Where the lead leaves a steering servo, it needs protection from the edge of the housing, and a tug on it must not reach the solder joints.

The lead is a flat ribbon of three cores, each 1.3 mm thick, side by side. Measure from its centre, at the outer face of the wall. The wall is 1.2 mm thick. Its opening is 6.0 mm wide and runs from 1.4 mm below the centre to 1.8 mm above, where a second housing piece closes it.

Inside, there is room 9 mm wide and up to 4 mm above the centre; the floor is level with the opening's lower edge. Outside, the servo is tilted through a tight hole in its tray. There the part may stand out 1.5 mm, but only up to 0.25 mm above the centre.

Expect dust, damp and some grease. 100,000 a year.

Grease rules out natural rubber, so this is moulded in NBR.

The neck is 6.4 x 3.6 mm and is squeezed by 0.4 mm each way in the opening, which closes it against dust. Its length of 1.25 mm suits the wall.

Behind the wall a flange of 8.0 x 4.2 mm, 1.3 mm thick, is wider and higher than the opening. When someone pulls the lead, the flange bears on the wall. For that the rubber must hold the lead: the slot measures 3.7 x 1.1 mm, 0.2 mm tight on the ribbon over the full length, and the lead is bonded in it.

A matching flange outside would catch on the tray. Instead there is only a lip under the lead, 1.2 mm long, with its top at the lead's centre. It keeps the ribbon off the lower edge when it bends down.

CAD program (CadQuery, mm):

```python
"""Grommet. Along x, with the outside of the case's wall at x = 0 and the lead at z = 0."""

import cadquery as cq

lower_seam = 4.5
wall = 1.2
floor = 1.3
lip_play = 0.05
core_d = 1.3
notch_w, notch_h = 6.0, lower_seam - floor  # in the bottom cover
grommet_w, grommet_r, grommet_flange, grommet_flange_h = 8.0, 0.5, 1.3, 4.2
grommet_lip, grommet_lip_h = 1.2, 1.4  # outside it has only a lip under the lead, so that the servo tilts into a 41 x 20.5 opening in a 2 mm tray
grommet_squeeze, lead_grip = 0.4, 0.2  # squeezed in the notch, tight on the lead over its whole length, and bonded to it with cyanoacrylate

grommet = (
    cq.Workplane("YZ")
    .center(0, notch_h / 2 - grommet_lip_h)
    .rect(notch_w + grommet_squeeze, notch_h + grommet_squeeze)
    .extrude(wall + lip_play)
)
flange = (
    cq.Workplane("YZ")
    .workplane(offset=wall + lip_play)
    .center(0, grommet_flange_h / 2 - grommet_lip_h)
    .rect(grommet_w, grommet_flange_h)
    .extrude(grommet_flange)
    .edges("|X")
    .fillet(grommet_r)
)
lip = (
    cq.Workplane("YZ")
    .center(0, -grommet_lip_h / 2)
    .rect(grommet_w, grommet_lip_h)
    .extrude(-grommet_lip)
    .edges("|X and <Z")
    .fillet(grommet_r)
)
lead = (
    cq.Workplane("YZ")
    .slot2D(3 * core_d - lead_grip, core_d - lead_grip)
    .extrude(wall + lip_play + grommet_flange, both=True)
)

result = grommet.union(flange).union(lip).cut(lead)
```
